- Ground plate of a hand-worked toy scissor lift; everything stands on it. 50,000 a year, cheap, and it gets splashed.
- Datum: plate centre, x across, y to the rear. Room: 135 × 75 mm.
- Two feet below: tabs 10 × 2 mm, 1.7 mm high, at x ±10.5, y ±49.5. Two rails above: the same tabs, along y, at x ±21, y 10 and 40. 2 mm screws with 3.8 mm heads clamp through the plate into the feet's tabs and the rails' front ones.
- A syringe, 11 mm outside, lies on top along y. Its 1.5 mm flange has its back at y 6.3 and reaches 1.5 mm below the plate's top, where it is 9.7 mm wide. It presses rearward with 5.9 N and forward with 27 N.
- A shorter syringe should also find a seat, for its flange, at y −10.5.
- A 2.5 × 1 mm strap ties the barrel down at y −31.
- A slider 5 mm wide reaches through the plate. It travels between y 15.1 and 43.6 and should be caught 0.3 mm beyond the rear end.

Everything here is an opening in a flat plate, so I laser-cut it from 2 mm plywood and leave it bare. With 1.7 mm tabs, 2 mm lets the screw heads bear on the plate and draw the joints tight. The mortises are 10.2 × 2.2 mm.

At 110 × 52 mm, about 4 mm of wood remains outside the outermost mortises.

A strap alone could slip on wet wood, so the flange gets a closed cross slot, 10.5 × 1.6 mm, that holds it both ways. On about 9 mm² of contact, 27 N makes 3 MPa. The slider's slot is 6 mm wide and starts 4 mm behind that seat, which leaves a solid bridge to take the rearward pull. It ends at y 43.9, the 0.3 mm asked for.

Two 3 × 3.5 mm holes, 14 mm apart, pass the strap close beside the barrel. The 13 × 2 mm cross slot at y −10.5 is the seat for the shorter syringe's flange.

CAD program (CadQuery, mm):

```python
"""Base."""

from math import sqrt
import cadquery as cq

T = 2  # sheet thickness
PLAY = 0.2  # of a tab in its mortise
TAB = 10  # length of every tab
BASE_W, BASE_L, BASE_R = 52, 110, 2
FOOT_Y = 49.5  # the rear foot is tabbed and screwed like the front one
FOOT_TAB_X = 10.5
SEAT_Y = 6.3  # the back of the syringe's flange
SEAT_L, SEAT_W = 10.5, 1.6  # closed cross slot, which holds the whole rim of that flange both ways
SEAT_BRIDGE = 4  # of wood between the seat and the slider's slot
GUIDE_W = 6  # slot for the slider
SPARE_SLOT_L, SPARE_SLOT_Y = 13, -10.5  # seat for the flange of a shorter syringe
TIE_HOLE_W, TIE_HOLE_L, TIE_Y = 3, 3.5, -31
RAIL_L = 60
RAIL_X, RAIL_Y = 21, 25  # a rail's middle
RAIL_TAB_Y = 15  # tabs, each way from the middle
RAIL_NOSE = 4  # front end to the fixed pivot
LINK_PITCH = 52
LOW_RISE = 21
SLAVE = dict(outside=11)
KEEL_REAR = 3
KEEL_GAP = 0.3  # from the slider at the rear end of its travel to the slot's end, which catches it
MORTISE_L, MORTISE_W = TAB + PLAY, T + PLAY
PIVOT_Y = RAIL_Y - RAIL_L / 2 + RAIL_NOSE
TIE_X = SLAVE["outside"] / 2 + TIE_HOLE_W / 2
LOW_SPAN = sqrt(LINK_PITCH**2 - LOW_RISE**2)
GUIDE_FRONT = SEAT_Y + SEAT_BRIDGE
GUIDE_REAR = PIVOT_Y + LOW_SPAN - KEEL_REAR + KEEL_GAP

result = (
    cq.Workplane("XY")
    .box(BASE_W, BASE_L, T, centered=(True, True, False))
    .edges("|Z")
    .fillet(BASE_R)
    .faces(">Z")
    .workplane(origin=(0, 0, T))
    # mortises for the feet
    .rarray(2 * FOOT_TAB_X, 2 * FOOT_Y, 2, 2)
    .rect(MORTISE_L, MORTISE_W)
    .cutThruAll()
    # mortises for the rails
    .pushPoints([(x, RAIL_Y + y) for x in (-RAIL_X, RAIL_X) for y in (-RAIL_TAB_Y, RAIL_TAB_Y)])
    .rect(MORTISE_W, MORTISE_L)
    .cutThruAll()
    .moveTo(0, (GUIDE_FRONT + GUIDE_REAR) / 2)
    .rect(GUIDE_W, GUIDE_REAR - GUIDE_FRONT)
    .cutThruAll()
    .moveTo(0, SEAT_Y - SEAT_W / 2)
    .rect(SEAT_L, SEAT_W)
    .cutThruAll()
    .moveTo(0, SPARE_SLOT_Y)
    .rect(SPARE_SLOT_L, T)
    .cutThruAll()
    .pushPoints([(-TIE_X, TIE_Y), (TIE_X, TIE_Y)])
    .rect(TIE_HOLE_W, TIE_HOLE_L)
    .cutThruAll()
)
```
